This plate is the foot of a welded steel stand that carries a six-axis robot arm, 205 kg in all, in a paint shop; 300 are needed a year. Measured from its centre, a 200 mm square column stands in the middle, a 10 mm rib runs out to 192 mm on each of the four centre lines, and four M16 floor anchors sit at ±172 and ±120 mm. The arm tilts the stand with up to 1.4 kN m in any direction and twists it with 1.0 kN m, and the foot must stay within a 450 mm square.

The plate passes the tilt from the column to four anchors. Over the 344 mm spacing, 1.4 kN m pulls each of two anchors with 2.0 kN, 72 mm outside the column face. If only the 200 mm along the column carried both, 12 mm plate would bend with about 60 MPa, without counting the ribs, so S235 is ample. Over the 240 mm spacing each anchor takes 2.9 kN, but only 20 mm outside the face.

It is 400 mm square. This leaves 28 mm beyond the anchor centres and 8 mm past the ends of the ribs for their welds, inside the 450 allowed. The holes are 18 mm, the usual clearance for M16 anchors. The corners are cut off by 40 mm.

Outline and holes are laser-cut in one go. The plate is welded and bolted to concrete, so no face needs machining.

The model, in FreeCAD:

```python
"""Floor plate."""

import FreeCAD as App
import Part
from FreeCAD import Vector

CLEARANCE = {3: 3.4, 4: 4.5, 5: 5.5, 6: 6.6, 8: 9, 10: 11, 12: 13.5, 16: 18}
FLOOR_W, FLOOR_T, FLOOR_CORNER, ANCHOR_AT = 400, 12, 40, (172, 120)


def corners_of(w, h):
    return [(a * w / 2, b * h / 2) for a, b in ((1, 1), (-1, 1), (-1, -1), (1, -1))]


h = FLOOR_W / 2
c = h - FLOOR_CORNER
outline = [(h, -c), (h, c), (c, h), (-c, h), (-h, c), (-h, -c), (-c, -h), (c, -h)]
points = [Vector(x, y, 0) for x, y in outline]
plate = Part.Face(Part.makePolygon(points + points[:1])).extrude(Vector(0, 0, FLOOR_T))

holes = [
    Part.makeCylinder(CLEARANCE[16] / 2, FLOOR_T + 2, Vector(x, y, -1))  # for M16 anchors
    for x, y in corners_of(2 * ANCHOR_AT[0], 2 * ANCHOR_AT[1])
]

result = plate.cut(holes)
Part.show(result)
```
